The front of a floor robot rests on a single swivelling roller. This part carries the roller and turns with it. Datum: the swivel axis, z above ground.
- Steel stem, 4 mm, enters from above down to z 22; its collar sits at z 29.
- Chassis well: 45.5 mm across at its mouth, narrowing to 45 mm at z 28; roof at z 31.
- Roller: 18 mm diameter, 17 wide, hub 17.6 long, on a steel pin of 3 × 24 mm. It must trail the swivel axis, and come out for cleaning without tools.
- Load on the roller: 5.7 N.
- The robot crosses sills up to 15 mm high and may push against them with 16 N. The caster must ride up, not jam.
- Hair, grit and damp floors.
- 100,000 a year.

A roller of 9 mm radius cannot climb a 15 mm sill, so the body itself has to. Its underside is a cone that starts 2.5 mm above the ground and rises at 41° on the leading side up to z 15. Anything too high for the roller meets this ramp first.

The roller trails by 9 mm, which turns the body into line by itself. Its pocket is 18.4 mm wide and open to the rear, so grit can fall out. The pin snaps into two slots: their necks are 2.6 mm wide and the seats 3 mm. It pulls out again by hand.

Above the cone the body is a cylinder of 43 mm, with 1 mm of room around its rim in the well, and more below. A central boss rises to the stem's collar at z 29 and holds the stem in a blind bore 7.5 mm deep. All this is one ABS injection moulding with 1.8 mm walls.

CAD program (build123d, mm):

```python
"""Caster body."""

from functools import cache
from math import radians, tan
from build123d import *

ADD, CUT, KEEP = Mode.ADD, Mode.SUBTRACT, Mode.INTERSECT
DRAFT = 0.6  # of bores
FLOOR = 15  # ground clearance
CASTER_D = 43
CASTER_TRAIL = 9
CASTER_WALL = 1.8
ROLLER_D = 18
ROLLER_W = 17
ROLLER_PIN = 3
CASTER_FOOT = 2.5  # the cone, a ramp of 41 degrees, takes any higher step before the roller does
STEM_D = 4
STEM_FOOT = 22
STEM_COLLAR = 29


class Via(tuple):
    """A point that an arc passes through, between two corners of an outline."""


def outline(*points):
    """A closed sketch through corners (x, y) or (x, y, radius); a Via between two corners makes an arc."""
    if isinstance(points[0], Via):
        points = (*points[1:], points[0])
    with BuildSketch() as sketch:
        with BuildLine():
            last, through = points[0], None
            for point in (*points[1:], points[0]):
                if isinstance(point, Via):
                    through = tuple(point)
                    continue
                ThreePointArc(last[:2], through, point[:2]) if through else Line(last[:2], point[:2])
                last, through = point, None
        make_face()
        for x, y, radius in (p for p in points if len(p) == 3):
            fillet(sketch.vertices().sort_by_distance((x, y, 0))[0], radius)
    return sketch.sketch


def symmetric(*half):
    """An outline from its half on +x."""
    return outline(*half, *(type(p)((-p[0], *p[1:])) for p in reversed(half) if p[0]))


def block(x0, x1, y0, y1, radius=0):
    with BuildSketch() as sketch:
        with Locations(((x0 + x1) / 2, (y0 + y1) / 2)):
            RectangleRounded(abs(x1 - x0), abs(y1 - y0), radius) if radius else Rectangle(abs(x1 - x0), abs(y1 - y0))
    return sketch.sketch


def discs(d, places=((0, 0),)):
    with BuildSketch() as sketch:
        with Locations(*places):
            Circle(d / 2)
    return sketch.sketch


def spread(sketch, places):
    with BuildSketch() as result:
        with Locations(*places):
            add(sketch)
    return result.sketch


def prism(sketch, z0, z1, draft=0):
    """The sketch at z0, drawn to z1; it narrows by the draft on its way."""
    way = Vector(0, 0, abs(z1 - z0))
    faces = [face if face.normal_at().Z > 0 else -face for face in sketch.faces()]
    solids = [Solid.extrude_taper(face, way, draft) if draft else Solid.extrude(face, way) for face in faces]
    return [(solid if (solid.center().Z > 0) == (z1 > z0) else solid.mirror(Plane.XY)).moved(Pos(0, 0, z0)) for solid in solids]


def pull(sketch, z0, z1, draft=0, mode=ADD):
    """Extrudes a sketch along z in the open BuildPart."""
    add(Compound(prism(sketch, z0, z1, draft)), mode=mode)


def across(section, x0, x1, mode=ADD):
    """Extrudes a (y, z) section along x in the open BuildPart."""
    extrude(Plane.YZ.offset(x0) * section, x1 - x0, dir=(1, 0, 0), mode=mode)


def turned(*profile, places=((0, 0),), mode=ADD):
    """Revolves an (r, z) profile about upright axes in the open BuildPart."""
    solid = Solid.revolve((Plane.XZ * outline(*profile)).face(), 360, Axis.Z)
    add(Compound([solid.moved(Pos(*place)) for place in places]), mode=mode)


def posts(places, d, root, tip, draft=0.6, mode=ADD):
    """Round bosses or cores that measure d at their tip."""
    turned((0, root), (d / 2 + abs(tip - root) * tan(radians(draft)), root), (d / 2, tip), (0, tip), places=places, mode=mode)


def pilots(places, d, mouth, bottom, draft=0):
    """Holes with a lead-in, for screws, pins and pegs; a drafted one measures d halfway down."""
    lead, taper = 0.3 if bottom > mouth else -0.3, abs(bottom - mouth) / 2 * tan(radians(draft))
    turned((0, mouth), (d / 2 + taper + 0.3, mouth), (d / 2 + taper, mouth + lead), (d / 2 - taper, bottom), (0, bottom), places=places, mode=CUT)


CASTER_TOP = STEM_COLLAR - 1


@cache
def caster_form(t):
    """The swivel's skin with the roller's pocket, moved in by t."""
    r, top = CASTER_D / 2 - t, CASTER_TOP + (2 if t else 0)
    with BuildPart() as form:
        loft([Pos(0, 7, CASTER_FOOT + t) * discs(27.6 - 1.2 * t), Pos(0, 0, FLOOR + 0.3 * t) * discs(2 * r - 0.4)], ruled=True)
        turned((0, FLOOR + 0.3 * t), (r - 0.2, FLOOR + 0.3 * t), (r, top), (0, top))
        half, reach = ROLLER_W / 2 + 0.7 + t, ROLLER_D / 2 + 0.8 + t
        pull(block(-half, half, CASTER_TRAIL - reach, CASTER_TRAIL + reach + (10 if t else 0), 2.5 + t), 0, ROLLER_D + 1.5 + t, 0.6, CUT)
        pull(block(-half, half, CASTER_TRAIL, CASTER_D), 0, FLOOR + 1, 0.6, CUT)
        if t:
            pull(block(-12.3 - t, 12.3 + t, CASTER_TRAIL - 1.5 - t, CASTER_TRAIL + 1.5 + t), 0, ROLLER_D / 2 + 1.5 + t, 0.6, CUT)
    return form.part


with BuildPart() as body:
    add(caster_form(0))
    add(caster_form(CASTER_WALL), mode=CUT)
    posts([(0, 0)], 7.4, 0, CASTER_TOP)
    add(caster_form(0), mode=KEEP)
    posts([(0, 0)], 7, CASTER_TOP, STEM_COLLAR)
    pilots([(0, 0)], STEM_D + 0.02, STEM_COLLAR, STEM_FOOT - 0.5, DRAFT)
    # The axle snaps into two slots
    slot = symmetric((1.9, 0), (1.3, ROLLER_D / 2 - 1.2), (1.3, ROLLER_D / 2)) + discs(ROLLER_PIN, [(0, ROLLER_D / 2)])
    across(spread(slot, [(CASTER_TRAIL, 0)]), -12.2, 12.2, CUT)
    pull(block(-12.3, 12.3, CASTER_TRAIL - 1.3, CASTER_TRAIL + 1.3), 0, ROLLER_D / 2, 0.6, CUT)

result = body.part
```
